Design the pinion by which a gearmotor turns the drive wheel of a pallet truck. It works back and forth all day, over half a turn of the wheel, in an open but dry motor bay.

- Ring gear: 110 straight teeth, module 2.5, pressure angle 20 degrees, 23 mm thick, teeth thinned by 0.15 mm.
- Distance between the axes: 165 mm.
- Torque at the ring gear: 200 N m rated, 400 N m peak, both ways.
- Motor shaft: 19 mm in diameter, with a round-ended C45 key of 6 x 6 x 18 (12 mm of it straight) that stands 2.5 mm out of it. The seat is 20.5 mm long, from a 24 mm shoulder to the shaft's end.
- A 24 mm washer and an M6 screw in the shaft's end hold the pinion on.
- 200 a year.

The ring gear's pitch radius is 137.5, so 27.5 is left for the pinion: 22 teeth of module 2.5, and a ratio of 5:1. At 22 teeth the roots aren't undercut.

The peak of 400 N m becomes 80 at the pinion and 2.9 kN at the teeth. Over a 21 mm face that bends them at about 170 MPa. The load reverses and the mesh is open, so I want hard flanks. The blank is turned from 16MnCr5, hobbed, broached, case hardened, and ground in the bore.

A length of 21 is half a millimetre more than the shaft's seat. The washer therefore clamps the pinion and not the shaft. It also fits within the ring's 23.

The keyway is 6 wide and 2.8 deep, with 12 mm of steel between it and the tooth roots. At peak the key's side sees about 280 MPa, so the key is worked harder than the teeth. The teeth are thinned by 0.15, which gives 0.3 of backlash with the ring.

CAD program (CadQuery, mm):

```python
"""Steering pinion."""

import math
import cadquery as cq

STEER_M, STEER_TEETH = 2.5, (22, 110)


def polar(r, angle):
    return r * math.cos(math.radians(angle)), r * math.sin(math.radians(angle))


def gear(module, teeth, backlash=0.15):
    """Involute teeth of 20 degrees, the first on +x."""
    pitch = module * teeth / 2
    base, root, tip = pitch * math.cos(math.radians(20)), pitch - 1.25 * module, pitch + module
    low = max(base, root)
    middle = (low + tip) / 2

    def involute(a):
        return math.tan(a) - a

    def half(r):
        return math.degrees(
            (math.pi * module / 2 - backlash) / (2 * pitch)
            + involute(math.radians(20))
            - involute(math.acos(min(base / r, 1)))
        )

    def at(r, s, n):
        return polar(r, 360 * n / teeth + s * half(r))

    profile = cq.Workplane("XY").moveTo(*at(root, -1, 0))
    for k in range(teeth):
        if low > root:
            profile = profile.lineTo(*at(low, -1, k))
        profile = (
            profile.threePointArc(at(middle, -1, k), at(tip, -1, k))
            .threePointArc(at(tip, 0, k), at(tip, 1, k))
            .threePointArc(at(middle, 1, k), at(low, 1, k))
        )
        if low > root:
            profile = profile.lineTo(*at(root, 1, k))
        profile = profile.threePointArc(at(root, 0, k + 0.5), at(root, -1, k + 1))
    return profile.close()


def keyed_bore(body, d, key, deep):
    """A bore with a DIN 6885 keyway on +x."""
    reach = d / 2 + deep
    return (
        body.faces(">Z").workplane(origin=(0, 0, 0))
        .hole(d)
        .moveTo(reach / 2, 0)
        .rect(reach, key)
        .cutThruAll()
    )


pinion = gear(STEER_M, STEER_TEETH[0]).extrude(21)
pinion = keyed_bore(pinion, 19, 6, 2.8)

result = pinion
```
